Our 36 kg underwater vehicle needs a propeller that gives at least 17 N at 1.8 m/s from a shaft that offers 0.42 N m at 2,500 rpm. It turns clockwise seen from astern. Allow for 40 N of thrust and for 1.2 N m when weed jams it.

Zero is the end of the stern cone, 33.7 mm across there; measure aft. The shaft is 7.97 mm in diameter up to a shoulder at 20.6 mm, then an M5 stud runs to 39.6 mm and takes a washer and locknut, 7.2 mm together. A cross pin, 3 mm thick and 16 mm long, is centred at 3.1 mm. A fixed ring surrounds the blades, with its narrowest bore, 121 mm, from 13 to 27 mm. Sea water with silt and weed. 40 a year.

At 2,500 rpm (41.7 turns a second) a pitch of 80 mm advances 3.3 m/s. That leaves 46% slip at 1.8 m/s to make thrust. Three blades reach 114 mm across, about 3 mm short of the ring. The thrust itself needs testing in water.

Twisted blades of changing thickness suit investment casting, in phosphor bronze for sea water. Seen along the shaft the blades don't overlap, so the wax die can part along them. Roots have 0.6 mm fillets.

The hub is 30 mm across and 28 mm long, and runs 0.6 mm behind the cone to keep silt out. Its 8 mm bore ends in a floor at 20 mm depth, which the nut clamps on the shaft's shoulder; thrust goes through there. The pin lies in a slot 3.2 mm wide and 5 mm deep, 1 mm clear of its floor, so it passes torque only. Bore, slot and faces are machined after casting.

The part in CadQuery (millimetres):

```python
"""Propeller. z runs aft from the hub's front face, which lies 0.6 mm behind the end of the stern cone."""

import math
import cadquery as cq

SHAFT_D = 8
PROP_HUB_L = 28
PROP_BORE_L = 20
PROP_STUD_HOLE = 5.2
PIN_SLOT = (20, 3.2)
PIN_SLOT_DEPTH = 5
BLADES, PROP_PITCH, BLADE_Z, BLADE_EDGE, PROP_HUB_R = 3, 80, 12, 1.4, 15
BLADE_ROWS = [(10, 20, 7), (20, 28, 4.8), (32, 34, 3.5), (44, 33, 2.7), (52, 25, 2.2), (57, 11, 1.8)]
PROP_HUB_OUT = [(PROP_HUB_R, 0), (PROP_HUB_R, 22), (9, PROP_HUB_L)]


def blade_chord(r, chord):
    """Half of a blade's chord, round the shaft and along it."""
    angle = math.atan2(PROP_PITCH, 2 * math.pi * r)
    return chord / 2 * math.cos(angle), chord / 2 * math.sin(angle)


def make_propeller_casting():
    sections = []
    for r, chord, thick in BLADE_ROWS:
        u, v = blade_chord(r, chord)
        section = (
            cq.Workplane("YZ", origin=(r, 0, BLADE_Z))
            .moveTo(-u, BLADE_EDGE / 2 - v)
            .threePointArc((0, 0.3 * thick + 0.2 * BLADE_EDGE), (u, BLADE_EDGE / 2 + v))
            .lineTo(u, v - BLADE_EDGE / 2)
            .threePointArc((0, 0.2 * BLADE_EDGE - 0.7 * thick), (-u, -BLADE_EDGE / 2 - v))
            .close()
        )
        sections.append(section.val())
    blade = cq.Workplane(obj=cq.Solid.makeLoft(sections))

    casting = (
        cq.Workplane("XZ")
        .polyline([(0, 0), *PROP_HUB_OUT, (0, PROP_HUB_L)])
        .close()
        .revolve(360, (0, 0, 0), (0, 1, 0))
    )
    for k in range(BLADES):
        casting = casting.union(blade.rotate((0, 0, 0), (0, 0, 1), 90 + k * 360 / BLADES))
    return (
        casting.faces("%CYLINDER")
        .edges()
        .filter(lambda e: e.geomType() == "BSPLINE" and e.Length() > 5)
        .fillet(0.6)
    )


propeller = (
    make_propeller_casting()
    .cut(cq.Workplane("XY").circle(SHAFT_D / 2).extrude(PROP_BORE_L))
    .cut(cq.Workplane("XY").circle(PROP_STUD_HOLE / 2).extrude(PROP_HUB_L))
    .cut(cq.Workplane("XY").slot2D(*PIN_SLOT).extrude(PIN_SLOT_DEPTH))
)

result = propeller
```
